Where the lead leaves a small servo, it needs protection from the case's edge, from tugging and from sharp bends. Dust should stay out as well; water isn't a concern.

The lead is three round wires side by side, 1.4 mm each. It goes through an end wall 1.1 mm thick. Take the wall's outer face and the lead's centre as zero. The opening runs from 1.6 mm below to 1.6 mm above. It is 5.6 mm wide at the bottom and widens by 5° a side up to the case's seam at +1.3, above which it narrows again. The two case halves close on it there. From 0.8 below zero down, the wall leans into the case by 18°. Its inside is cut back upright as far as the opening's bottom, which leaves a ledge there.

Inside, a circuit board's edge stands 2.65 mm from the wall's outer face. Outside there is free space.

The wires are soldered after threading. −10 to 55 °C, 100,000 a year.

TPE is soft enough to seal by being squeezed, and it moulds quickly, so the part is one TPE moulding.

The neck copies the opening's shape but is 0.15 mm larger all round, so the two case halves pinch it as they close. The slot for the wires is 4.0 × 1.2 against a lead of 4.2 × 1.4. It grips them, and the pinch adds to that.

A flange on each side of the wall takes pull and push. The outer one is 7.4 × 5 and 1.2 thick. The inner one is 0.9 thick, ends 0.6 short of the board and stops at the ledge, level with the opening's bottom. Each has 0.05 of clearance to the wall at the seam, so that the part drops in easily. Lower down, where the wall leans in, the outer one stands up to 0.7 off it.

Outside, a 4 mm nose tapers from 5.9 × 3.6 to 5.5 × 2.8, so the lead bends gradually and not at the wall.

The mould parts through the wires' plane, and a slide forms the slot. The neck is widest 1.3 above that plane, an undercut of 0.11 a side, which TPE is soft enough to spring out of.

The model, in build123d:

```python
"""Grommet."""

from functools import cache
from math import radians, tan
from build123d import *

BODY_L = 40.5
BODY_W = 20.2
LOWER_SEAM = 5.6
WALL = 1.1
EDGE_R = 0.25
DECK_Z = 22.4
MOTOR_L = 16.6
BOARD_T = 0.8
BOARD_TOP = DECK_Z - MOTOR_L
WIRE_D = 1.4
LEAD_Z = BOARD_TOP - BOARD_T - WIRE_D / 2
GROMMET_FLANGE, GROMMET_ROOT, GROMMET_TIP, GROMMET_NOSE = (7.4, 5, 1.2), (5.9, 3.6), (5.5, 2.8), 4
NOTCH_W, NOTCH_H, NOTCH_DRAFT, GROMMET_GAP, GROMMET_INNER = 5.6, 3.2, 5, 0.05, 0.9
NECK_SQUEEZE, WIRE_SQUEEZE = 0.15, 0.2  # the shells pinch the grommet, and it grips the lead


def notch(x, squeeze=0):
    """Sketch of the grommet's notch in the end wall, wider toward the seam."""
    slope = tan(radians(NOTCH_DRAFT))
    low, high, half = LEAD_Z - NOTCH_H / 2 - squeeze, LEAD_Z + NOTCH_H / 2 + squeeze, NOTCH_W / 2 + squeeze
    side = [(half, low), (half + (LOWER_SEAM - low) * slope, LOWER_SEAM), (half + (2 * LOWER_SEAM - low - high) * slope, high)]
    with BuildSketch(Plane.YZ.offset(x)) as sketch:
        Polygon(*side, *[(-y, z) for y, z in reversed(side)], align=None)
    return sketch.sketch


@cache
def make_grommet():
    """Built on the case's origin: +X points out of the case, the wall's outer face is at X = 20.25 and the lead's centre at Y = 0, Z = 4.3."""
    width, height, thick = GROMMET_FLANGE
    outer, inner = BODY_L / 2 + GROMMET_GAP, BODY_L / 2 - WALL - GROMMET_GAP
    with BuildPart() as grommet:
        with BuildSketch(Plane.YZ.offset(outer)):
            with Locations((0, LEAD_Z)):
                RectangleRounded(width, height, 0.5)
        extrude(amount=thick)
        for x, size in ((outer + thick, GROMMET_ROOT), (outer + thick + GROMMET_NOSE, GROMMET_TIP)):
            with BuildSketch(Plane.YZ.offset(x)):
                with Locations((0, LEAD_Z)):
                    RectangleRounded(*size, 1)
        loft()
        fillet(grommet.edges().group_by(Axis.X)[-1], EDGE_R)
        # neck and inner flange
        extrude(notch(inner, NECK_SQUEEZE), amount=outer - inner)
        with BuildSketch(Plane.YZ.offset(inner)):
            with Locations((0, LEAD_Z - NOTCH_H / 2)):
                RectangleRounded(width, (height + NOTCH_H) / 2, 0.5, align=(Align.CENTER, Align.MIN))
        extrude(amount=-GROMMET_INNER)
        with BuildSketch(Plane.YZ.offset(inner - GROMMET_INNER)):
            with Locations((0, LEAD_Z)):
                SlotOverall(3 * WIRE_D - WIRE_SQUEEZE, WIRE_D - WIRE_SQUEEZE)
        extrude(amount=BODY_W / 2, mode=Mode.SUBTRACT)
    return grommet.part


result = make_grommet()
```
